- Draws a coolant line's adapter on to a fixed spigot, and must run back far enough for the line to lift out sideways.
- Datum: the shoulder on the adapter that the nut pulls on, positive towards the spigot.
- The shoulder belongs to a bead 26.8 mm across. Behind it the adapter is 25 mm at most, and the nut comes on from that side.
- Adapter and spigot faces meet at 3.5 mm.
- The spigot's M28 x 1 outside thread runs from 3.5 to 12.5 mm. A fork lies just beyond and must stay free.
- Behind, another nut blocks the way at -15.7 mm.
- 20 Nm on an open spanner, with anti-seize paste, gives 5.5 kN.
- The neighbouring line is 55 mm away.
- Outside the coolant, indoors.
- Yearly need: 4,000.

The travel settles the length. Between the blocking nut at -15.7 mm and the joint at 3.5 mm there are 19.2 mm, and the whole nut must fit in there when undone. At 17 mm long it bares the joint with 2.2 mm to spare.

The back lip is 5 mm long with a 25.1 mm bore, which just passes the adapter's 25 mm. It bears on the bead between 25.5 and 26.8 mm, 53 mm², so 5.5 kN gives about 105 MPa. With the lip on the shoulder, the mouth reaches 12 mm, 0.5 mm short of the fork's groove.

The M28 x 1 thread is 10 mm long and engages about seven pitches. Ahead of the lip the bore is 27 mm, so the bead runs clear.

It is turned from 32 mm hexagon bar in 304, since it stays dry. That leaves 2 mm of wall over the thread at the flats.

CAD program (FreeCAD, mm):

```python
"""Union nut. z = 0 is its back, 5 mm behind the brief's datum, and z rises towards the spigot.

BEAD_START and UNION_AT are measured from the adapter's hose end.
"""

import math

import FreeCAD as App
import Part
from FreeCAD import Vector

EDGE = 0.3
SMALL_EDGE = 0.2
HEX_CHAMFER = 2
THREAD_PITCH = 1
BEAD_START = 25.5
UNION_AF, UNION_CORNERS, UNION_L, UNION_AT = 32, 35.5, 17, 20.5
UNION_THREAD, UNION_THREAD_L, UNION_LIP_BORE = 28, 10, 25.1
UNION_LIP = BEAD_START - UNION_AT


def minor(thread):
    return thread - THREAD_PITCH


def chamfered(d, start, end, first=0, last=0):
    """A diameter with a chamfer of that size, or none, at each end."""
    return list(dict.fromkeys([(d - 2 * first, start), (d, start + first), (d, end - last), (d - 2 * last, end)]))


def eased(inside):
    return [(inside[0][0] + 2 * EDGE, 0), (inside[0][0], EDGE), *inside[1:]]


def tapped(thread, length, mouth):
    return [(minor(thread), mouth - length), (thread, mouth - length), (thread, mouth - EDGE), (thread + 2 * EDGE, mouth)]


UNION_OUTSIDE = chamfered(UNION_CORNERS, 0, UNION_L, HEX_CHAMFER, HEX_CHAMFER)
UNION_INSIDE = [(UNION_LIP_BORE, 0), (UNION_LIP_BORE, UNION_LIP - SMALL_EDGE), (UNION_LIP_BORE + 2 * SMALL_EDGE, UNION_LIP), (minor(UNION_THREAD), UNION_LIP)]


def turned(outside, inside):
    # The profile stands on +y, so the seam falls on a flat of the hexagon.
    points = [Vector(0, d / 2, z) for d, z in outside + inside[::-1]]
    face = Part.Face(Part.makePolygon(points + points[:1]))
    return face.revolve(Vector(0, 0, 0), Vector(0, 0, 1), 360)


def hexagon(af, length):
    r = af / 2 / math.cos(math.pi / 6)
    points = [Vector(r * math.cos(i * math.pi / 3), r * math.sin(i * math.pi / 3), 0) for i in range(6)]
    return Part.Face(Part.makePolygon(points + points[:1])).extrude(Vector(0, 0, length))


nut = turned(UNION_OUTSIDE, eased(UNION_INSIDE) + tapped(UNION_THREAD, UNION_THREAD_L, UNION_L))
nut = nut.common(hexagon(UNION_AF, UNION_L))

result = nut
Part.show(result)
```
